On each side of a laboratory delivery robot a rocking arm carries a driven wheel and a caster; this part holds the arm's pivot on the robot's floor plate, 1,600 a year. From the pivot's middle, the top of the 4 mm plate lies 33 mm down, with a 2 mm steel channel under it; the arm is 28 mm wide over its bush flanges, reaches 15 mm below the axis, swings 4 degrees one way and 6 the other, and turns on a fixed 12 mm g6 shaft, 50 mm long; the tyre runs 30 mm outboard. The robot's weight hangs from the pivot with up to 490 N, the offset wheel adds a 16 N m tilting moment about the direction of travel, and the axis must return to the same line after a repair.

The weight pulls the plate away from the pivot, so this is a fork standing on the plate and screwed from below. I mill it from 6061 so that both cheeks are bored in one pass and the shaft runs true.

- The slot is 28.2 mm wide, which leaves the arm 0.2 mm of side play.
- Its floor lies 18 mm below the axis, 3 mm under the arm. At the block's ends the arm dips 1.7 mm at 6 degrees, so it stays clear.
- The cheeks are 9.9 mm thick. The moment loads each with 16 N m / 0.038 m = 420 N besides half the weight, about 5.6 MPa on the bore.
- An M5 set screw from the top of each cheek locks the shaft.
- The 15 mm floor takes two M6 threads and two 4 mm dowels on a diagonal, which bring the axis back to its line.
- At 48 mm wide, the block stays 6 mm from the tyre.

CAD program (OpenSCAD, mm):

```openscad
// Pivot block.

$fn = 96;
eps = 0.01;

EDGE_BREAK = 0.5;
PLATE_Z = 78;
PLATE_T = 4;
FLOOR_Z = PLATE_Z + PLATE_T;
PIVOT_Z = 115;
PIVOT_D = 12;
ROCKER_W = 26;
SLEEVE_FLANGE_T = 1;
BLOCK_W = 48;
BLOCK_L = 32;
BLOCK_HIGH = 14;
BLOCK_FLOOR = -18;
BLOCK_R = 2;
BLOCK_GAP = ROCKER_W + 2 * SLEEVE_FLANGE_T + 0.2;
BLOCK_SCREW_X = 10;
BLOCK_DOWEL_Y = 11;
SET_SCREW_X = 19;
DOWEL_D = 4;

// The places, and the same turned half round.
function both_ends(places) = concat([for (p = places) -p], places);

BLOCK_SCREWS = [[-BLOCK_SCREW_X, 0], [BLOCK_SCREW_X, 0]];  // from the pivot's middle
BLOCK_DOWELS = both_ends([[BLOCK_SCREW_X, BLOCK_DOWEL_Y]]);
BLOCK_LOW = FLOOR_Z - PIVOT_Z;

module rounded(width, length, radius) {
    offset(r = radius)
        square([width - 2 * radius, length - 2 * radius], center = true);
}

// Holes from the top of the block down to low; through all if no low is given.
module holes(places, d, low = BLOCK_LOW - eps) {
    for (p = places)
        translate([p[0], p[1], low])
            cylinder(d = d, h = BLOCK_HIGH + eps - low);
}

// H7, with a lead-in at both ends.
module pivot_bore(d, width) {
    rotate([0, 90, 0]) {
        cylinder(d = d, h = width + 2 * eps, center = true);
        for (end = [0, 1])
            mirror([0, 0, end])
                translate([0, 0, width / 2 - EDGE_BREAK - eps])
                    cylinder(r1 = d / 2 - eps, r2 = d / 2 + EDGE_BREAK + eps,
                             h = EDGE_BREAK + 2 * eps);
    }
}

difference() {
    translate([0, 0, BLOCK_LOW])
        linear_extrude(BLOCK_HIGH - BLOCK_LOW)
            rounded(BLOCK_W, BLOCK_L, BLOCK_R);
    translate([-BLOCK_GAP / 2, -BLOCK_L / 2 - eps, BLOCK_FLOOR])
        cube([BLOCK_GAP, BLOCK_L + 2 * eps, BLOCK_HIGH - BLOCK_FLOOR + eps]);
    pivot_bore(PIVOT_D, BLOCK_W);
    holes([for (way = [-1, 1]) [way * SET_SCREW_X, 0]], 5, low = 0);
    holes(BLOCK_SCREWS, 6);
    holes(BLOCK_DOWELS, DOWEL_D);  // H7
}
```
